- Joins an optical receptacle to a laser block after live alignment, and then fixes both for good.
- Datum: the receptacle's fibre plane, on its axis; mm toward the laser.
- Receptacle neck: 3.2 across, from 1.0 to 3.5, stainless 304.
- Block: flat stainless front face, 5.6 × 5.8, nominally at 3.8. Alignment moves it ±0.3 along the axis and ±0.15 across.
- Both joints are laser welded, with access from the side.
- Case temperature 0 to 70 °C; any shift afterwards costs optical power.
- Needed: 200,000 a year.

Splitting the adjustment needs a ring that slides on the neck for focus, while the block slides on its flat end for centring. The same stainless 304 as its neighbours welds cleanly and expands with them. It is turned from bar, and the end toward the block is faced square.

The bore of 3.25 leaves 0.025 around the neck: free to slide, close enough for a weld without filler.

A length of 1.0 places the ring from 2.8 to 3.8. It overlaps the neck by 0.7 nominally and by 0.4 with the block moved fully back, so there is always metal to weld.

Outside it measures 4.2, a wall of 0.475. Shifted 0.15 across, it still leaves 0.55 of the block's face beside it for the seam.

CAD program (CadQuery, mm):

```python
"""Focus ring. x = 0 is its end toward the block, nominally 3.8 from the receptacle's fibre plane; +x points toward the laser."""

import cadquery as cq

RING_D, RING_BORE, RING_L = 4.2, 3.25, 1.0

result = (
    cq.Workplane("YZ")
    .circle(RING_D / 2)
    .circle(RING_BORE / 2)
    .extrude(-RING_L)
)
```
